- Keeps grit and fingers from the cable and axle nut on a robot's right front arm. 100 a year.
- Datum: the arm's pivot axis and its outer face, which is 228 mm from the robot's middle. The arm is 9.5 mm thick and up to 58 mm high.
- M4 threads in the arm, ahead/below the pivot: 171/18 and 75/8.
- Axle at 285/30. On the outer face lies a lock plate of 15 mm radius round it, with a tongue 28 mm back. The axle's nut, with a 26 mm flange, reaches 12 mm inboard of the arm; there the cable comes out of the axle's end. The wheel drops out downward.
- The turning wheel comes within 3.5 mm of the outer face.
- Cable clips reach 25 mm inboard of the arm. The cable leaves inboard, less than 137 mm ahead of the pivot.
- Another cover begins 49 mm ahead of the pivot.
- The arm swings ±20°. The body's skirt ends 74 mm above the pivot, 196 mm from the robot's middle, and widens upward.

At full swing the arm's front rises by more than 100 mm, past the edge of the body's skirt. That shapes the cover into two halves. The outboard half starts 202 mm from the robot's middle, and passes outside the skirt. The inboard half, over the clips, slopes down toward the front; at 20° its top ends about 4 mm below the skirt.

Such a stepped, hollow form would need a split mould. For 100 a year it is sintered from PA12 and painted, with no tool.

The wall is 2 mm, which leaves 1.5 mm to the nearest turning part of the wheel. The underside is open, so the wheel drops out with the cover in place. A notch in the outer wall clears the lock plate, and one inboard lets the cable out of the axle's end. An open spanner reaches the nut from below. A longer opening lets the cable loop out as the arm swings.

Two screws hold it to the arm. Its rear edge stops 0.5 mm short of the next cover.

CAD program (CadQuery, mm):

```python
"""Right arm cover, in its place on the robot: x = 0 is the robot's middle, z = 0 the ground, and -y points ahead.

The arm's pivot axis lies at y = 15, z = 130, and its outer face at x = -228.
"""

import cadquery as cq

ARM_PLATE = 9.53
CLEAR = {3: 3.4, 4: 4.5, 5: 5.5, 6: 6.6, 12: 12.3, 16: 16.2, 22: 22.3}
TYRE_D = 200
FRONT_AXLE = (-270, TYRE_D / 2)
BOGIE_X = 228
FRONT_ARM_X = BOGIE_X - ARM_PLATE
HOOD_WALL = 2
HOOD_X = BOGIE_X + HOOD_WALL
ARM_VIEW, ARM_EDGE_R, ARM_HEM = [(-298, 40, 0), (0, 40, 0), (0, 165, 0), (-298, 126, 28)], 8, [(-298, 74, 14), (0, 92, 0)]
DUCT_VIEW = [(-240, 40, 0), (0, 40, 0), (0, 160, 0), (-160, 141, 100), (-240, 112, 0)]  # the arm's inboard half swings up under the skirt, and so slopes
ARM_HALVES = [(202, HOOD_X, ARM_VIEW), (185, HOOD_X - 10, DUCT_VIEW)]
DUCT_MOUTH, DUCT_EXIT = [(-278, 0, 0), (-226, 0, 0), (-226, 122, 3), (-278, 108, 8)], ((-122, 0), 138, 12)  # the motor cable's ways
HOUSING_Y = (-34, 144)
ARM_COVER_SCREWS = [(-156, 112), (-60, 122)]
AXLE_PLATE_R = 15
AXLE_PLATE_REACH = 22
SKIRT_Z = 204


def cornered(corners, start, end, inset=0):
    """A block between two x values, from corners (y, z, radius) that run anticlockwise, drawn in by the inset."""
    outline = cq.Workplane("YZ", origin=(start, 0, 0)).polyline([(u, v) for u, v, _ in corners]).close()
    if inset:
        outline = outline.offset2D(-inset, "intersection")
    body = outline.extrude(end - start)
    for u, v, radius in corners:
        if radius:
            spot = cq.selectors.NearestToPointSelector(((start + end) / 2, u, v))
            body = body.edges("|X").edges(spot).fillet(radius - inset)
    return body


def gate(us, top, radius, start, end):
    """An opening that runs out through a hood's lower edge."""
    return cornered([(us[0], 0, 0), (us[1], 0, 0), (us[1], top, radius), (us[0], top, radius)], start, end)


def arm_half(near, far, view, inset):
    return (
        cornered(view, near + inset, far - inset, inset)
        .faces("|X")
        .edges()
        .filter(lambda edge: edge.Center().z > 80 and edge.Center().y < HOUSING_Y[0])
        .fillet(ARM_EDGE_R - inset)
    )


def make_left_arm_cover():
    """It drops over the front arm with its nut and clips; the wheel still comes out below."""
    (front, low, radius), hem = ARM_HEM
    outboard, inboard = ARM_HALVES
    cover = arm_half(*outboard, 0).union(arm_half(*inboard, 0))
    for half in ARM_HALVES:
        cover = cover.cut(arm_half(*half, HOOD_WALL))

    above_hem = cornered([(front - 1, low, radius), hem, (0, SKIRT_Z, 0), (front - 1, SKIRT_Z, 0)], 0, 2 * HOOD_X)
    ahead_of_housing = cq.Workplane("XZ", origin=(0, HOUSING_Y[0] - 0.5, 0)).rect(4 * HOOD_X, 4 * SKIRT_Z).extrude(400)
    cover = cover.intersect(above_hem).intersect(ahead_of_housing)

    axle_gate = gate(
        (FRONT_AXLE[0] - AXLE_PLATE_R - 1, FRONT_AXLE[0] + AXLE_PLATE_REACH + 8),
        FRONT_AXLE[1] + AXLE_PLATE_R + 1,
        AXLE_PLATE_R,
        BOGIE_X - 1,
        BOGIE_X - 1 + 2 * HOOD_WALL,
    )
    screws = (
        cq.Workplane("YZ", origin=(BOGIE_X, 0, 0))
        .pushPoints(ARM_COVER_SCREWS)
        .circle(CLEAR[4] / 2)
        .extrude(HOOD_WALL)
    )
    return (
        cover.cut(axle_gate)
        .cut(cornered(DUCT_MOUTH, 0, FRONT_ARM_X))
        .cut(gate(*DUCT_EXIT, 0, FRONT_ARM_X))
        .cut(screws)
    )


result = make_left_arm_cover().mirror("YZ")
```
